We need 1,200 housings a year for the current sensors of a 600 V breaker; each insulates a wound ring, 68 mm inside, 114 mm outside and 30 mm wide, from the copper bar that passes through it, and must hold 2,200 V for a minute. The bar is 25.4 × 50.8 mm, upright, and stands out behind a steel panel; measured from its axis, the panel has two M6 threads 82 mm below and 29 mm to each side, and the winding's leads end in two M4 brass terminals at the same height, 9 mm to each side, facing backward. An insulating sleeve surrounds the bar for the first 40.5 mm behind the panel, bolt heads on the panel reach 64.4 mm below the axis, and 19 mm posts stand 76.2 mm to each side, 42 mm below it.

Epoxy is poured round the wound core, its leads and its terminals, so one casting insulates the coil and holds every piece in place.

The window is 27.4 × 52.8 mm, 1 mm clear of the bar all round, so the sensor slips on from behind. At the window's corners 4.6 mm of resin remains before the winding; there is 5 mm outside it and 4 mm on each face.

The ring part is 124 mm across and 38 mm deep. It starts 44.5 mm behind the panel, 4 mm beyond the sleeve's end, so a foot 76 mm wide and 24 mm high reaches forward beneath the sleeve to the panel. The foot's top is 70 mm below the axis, under the bolt heads. Two 6.6 mm holes run through its full length for long screws, so no bracket is needed.

The terminals lie flush in the back face, where a screwdriver reaches them, with 52 mm of surface between them and the window.

The model, in FreeCAD:

```python
"""Sensor body. The origin is on the bar's axis, midway through the ring's depth; y points backward and z up.

SENSOR_Y is counted from the panel's front face, PANEL_T ahead of its back. Heights are counted from the panel's lower edge; the bar's axis is at LOWER_Z.
"""

import FreeCAD as App
import Part
from FreeCAD import Vector


def span(size, middle=0):
    return (middle - size / 2, middle + size / 2)


PLATE_6 = 9.53
CLEAR = {2.5: 2.7, 3: 3.4, 4: 4.5, 5: 5.5, 6: 6.6, 8: 9, 10: 11, 12: 13}
SIDES = (-1, 1)
PANEL_T = PLATE_6
STUD_T = 25.4
STUD_H = 50.8
LOWER_Z = 338
INSERT_L, INSERT_D, INSERT_GROOVE = 11, {4: 7, 5: 9, 6: 10, 8: 12}, (2, 0.6)
SENSOR_Y, SENSOR_R, SENSOR_FOOT_Z, SENSOR_FOOT_HALF = (54, 92), 62, (244, 268), 38
SENSOR_CORE, SENSOR_COIL = (38, 53, 22), (34, 57, 30)  # inner radius, outer radius, width
SENSOR_SCREWS_XZ, SENSOR_TERMINALS_XZ = [(s * 29, 256) for s in SIDES], [(s * 9, 256) for s in SIDES]

X, Y = Vector(1, 0, 0), Vector(0, 1, 0)


def both(half):
    return (-half, half)


def oblong(back, u, v, depth, radius):
    """A block from the back toward the front, with its edges along y rounded."""
    box = Part.makeBox(u[1] - u[0], depth, v[1] - v[0], Vector(u[0], back - depth, v[0]))
    edges = [e for e in box.Edges if e.BoundBox.YLength > depth / 2
             and e.BoundBox.XLength < 0.01 and e.BoundBox.ZLength < 0.01]
    return box.makeFillet(radius, edges)


def insert_room(d):
    """A knurl keeps a brass insert from turning in its moulding, a groove from pulling out."""
    low, high = span(INSERT_GROOVE[0], -INSERT_L / 2)
    r, lead = INSERT_D[d] / 2, 0.2
    neck = r - INSERT_GROOVE[1]
    points = [(0, -INSERT_L), (r - lead, -INSERT_L), (r, -INSERT_L + lead), (r, low), (neck, low),
              (neck, high), (r, high), (r, 0), (0, 0), (0, -INSERT_L)]
    section = Part.Face(Part.makePolygon([Vector(x, y, 0) for x, y in points]))
    return section.revolve(Vector(0, 0, 0), Y, 360)


LEAD_D, LEAD_R, LEAD_X = 2, 3, SENSOR_TERMINALS_XZ[1][0]
LEAD_TOP, LEAD_Z = -SENSOR_CORE[1] - 1, SENSOR_TERMINALS_XZ[1][1] + 3 - LOWER_Z


def make_sensor_lead(longer=0):
    top, bend = LEAD_TOP + longer, LEAD_Z + LEAD_R
    end = (SENSOR_Y[1] - SENSOR_Y[0]) / 2 - INSERT_L + longer
    down = Part.makeCylinder(LEAD_D / 2, top - bend, Vector(0, 0, bend))
    disc = Part.Face(Part.Wire(Part.makeCircle(LEAD_D / 2, Vector(0, 0, bend))))
    elbow = disc.revolve(Vector(0, LEAD_R, bend), X, 90)
    along = Part.makeCylinder(LEAD_D / 2, end - LEAD_R, Vector(0, LEAD_R, LEAD_Z), Y)
    return down.multiFuse([elbow, along]).removeSplitter()


width = SENSOR_Y[1] - SENSOR_Y[0]
back = width / 2
foot_z = [z - LOWER_Z for z in SENSOR_FOOT_Z]
lead = make_sensor_lead(1)

body = Part.makeCylinder(SENSOR_R, width, Vector(0, -back, 0), Y)
body = body.multiFuse([
    oblong(back, both(SENSOR_FOOT_HALF), (foot_z[0], 0), width, 4),
    oblong(back, both(SENSOR_FOOT_HALF), foot_z, SENSOR_Y[1] - PANEL_T, 4),
]).removeSplitter()
body = body.cut(oblong(back, span(STUD_T + 2), span(STUD_H + 2), width, 1))  # CT window, 2 over its bar

inner, outer, coil_width = SENSOR_COIL
coil_start = Vector(0, -coil_width / 2, 0)
coil = Part.makeCylinder(outer, coil_width, coil_start, Y).cut(Part.makeCylinder(inner, coil_width, coil_start, Y))
body = body.cut(coil)

for s in SIDES:
    body = body.cut(lead.translated(Vector(s * LEAD_X, 0, 0)))
for x, z in SENSOR_SCREWS_XZ:
    body = body.cut(Part.makeCylinder(CLEAR[6] / 2, SENSOR_Y[1], Vector(x, back, z - LOWER_Z), -Y))
room = insert_room(4)
for x, z in SENSOR_TERMINALS_XZ:
    body = body.cut(room.translated(Vector(x, back, z - LOWER_Z)))

result = body.removeSplitter()
Part.show(result)
```
